Two of these stand upright in a survey drone's body, one inside each flank, and hang its equipment from the wing tubes. Coordinates are y forward and z up, in mm.

- Wing tubes through the frame: 16 diameter at (−78, 147), 10 diameter at (−185, 144).
- Shelves, 3 thick, with tabs 20 long. Underside z 25: tabs at y −55, 60, 116. Underside z 54: −172, −110. Underside z 60: −365, −245.
- Tail-boom rods, 4 diameter, start at (−330, 130) toward (−849, 110), and at (−329, 29) toward (−785, 80).
- Wing wiring needs 30 x 20 clear at (−43, 147).

Room: y −400 to 149 and z 18 to 152, but only to z 108 ahead of y 1, with the corner sloping back to y −25. The lower corners are cut off, from (134, 18) to (149, 27) and from (−330, 18) to (−400, 24). Round the tubes there is room to 15 and 12 from their axes. At 4 g the front tube lifts each frame with up to 120 N. Keep it light; 2,000 a year.

Everything this frame meets lies in one plane, so it can be a flat sheet: 3 mm birch plywood, laser-cut. Tabs and slots then set the shelves' heights without a jig.

The outline stays 1.5 mm inside the given room. Round each wing tube a 6 mm ring of wood rises above the top edge. The holes are 0.4 mm larger than the tubes, so that these slide through in the field. At 120 N the front hole bears 120 / (16 × 3) = 2.5 MPa, little for plywood.

The seven shelf slots are 20.4 x 3.4 mm, for easy entry with glue. The boom rods lie in slots 4.2 mm high that run out at the rear edge, which gives each about 70 mm of glued length.

Eight windows with 8 mm corners take out weight. They leave a 28 mm post under the rear tube and a solid web under the front one. A ninth, open at the top edge, lets the wing wiring through.

CAD program (FreeCAD, mm):

```python
"""Side frame. Lying flat: its x is the aircraft's y, its y the aircraft's z. It hangs the three shelves from the two joiners, and takes the longerons in slots."""

import math
import FreeCAD as App
import Part
from FreeCAD import Vector

PLY = 3
BAY = [(134, 18), (149, 27), (149, 108), (1, 108), (-25, 152), (-400, 152), (-400, 24), (-330, 18)]
STIFFENER_D = 4
STIFFENERS = {"Boom stiffener": (Vector(55.5, -330, 130), Vector(28, -849, 110)), "Belly stiffener": (Vector(55.5, -329, 29), Vector(31, -785, 80))}
WING_Z = 132
MAIN_JOINER = (-78, 15, 16)  # y, h, d
REAR_JOINER = (-185, 12, 10)
SLIP = 0.2
CUT_SLIP = 0.4
DSUB_Y = -43
DSUB_H = 15
TRAY, CAMERA_PLATE, DECK = (25, (-55, 60, 116)), (54, (-172, -110)), (60, (-365, -245))  # z, tabs
TAB = 20
TAB_PLAY = 0.4
FRAME_INSET = 1.5
FRAME_EYE = 6
FRAME_WINDOWS = [(108, 67, 58, 56), (40, 67, 56, 56), (-38, 52, 66, 28), (-134, 99, 82, 68), (-244, 106, 82, 64), (-343, 95, 84, 42),  # y, z, length, height
                 (-262, 40, 104, 22), (-146, 36, 68, 18)]


def side_view(front, rear):
    """The middle of a longeron in a sketch of (y, z), with x along it."""
    middle, way = (front + rear) * 0.5, front - rear
    return App.Placement(Vector(middle.y, middle.z, 0), App.Rotation(Vector(0, 0, 1), math.degrees(math.atan2(way.z, way.y))))


def round_corners(plate, radius):
    """The plate with its upright edges rounded."""
    return plate.makeFillet(radius, [e for e in plate.Edges if e.BoundBox.ZLength > PLY / 2])


def block(length, height):
    """A block as thick as the plywood, centred on the origin in x and y."""
    return Part.makeBox(length, height, PLY, Vector(-length / 2, -height / 2, 0))


bay = Part.Face(Part.makePolygon([Vector(y, z, 0) for y, z in BAY + BAY[:1]]))
outline = bay.makeOffset2D(-FRAME_INSET, join=2)  # sharp corners
frame = round_corners(outline.extrude(Vector(0, 0, PLY)), 4)

eyes, cuts = [], []
for y, h, d in (MAIN_JOINER, REAR_JOINER):
    centre = Vector(y, WING_Z + h, 0)
    eyes.append(Part.makeCylinder(d / 2 + FRAME_EYE, PLY, centre))
    cuts.append(Part.makeCylinder((d + CUT_SLIP) / 2, PLY, centre))
for y, z, length, height in [*FRAME_WINDOWS, (DSUB_Y + 10, WING_Z + DSUB_H + 4, 54, 34)]:
    cuts.append(round_corners(block(length, height), 8).translated(Vector(y, z, 0)))
for shelf_z, tabs in (TRAY, CAMERA_PLATE, DECK):
    for y in tabs:
        cuts.append(block(TAB + TAB_PLAY, PLY + TAB_PLAY).translated(Vector(y, shelf_z + PLY / 2 + TAB_PLAY / 2, 0)))
for front, rear in STIFFENERS.values():
    slot = round_corners(block((rear - front).Length + STIFFENER_D, STIFFENER_D + SLIP), 1.5)
    cuts.append(slot.transformed(side_view(front, rear).toMatrix()))

frame = frame.fuse(eyes).removeSplitter()
for cutter in cuts:
    frame = frame.cut(cutter)

result = frame.removeSplitter()
Part.show(result)
```
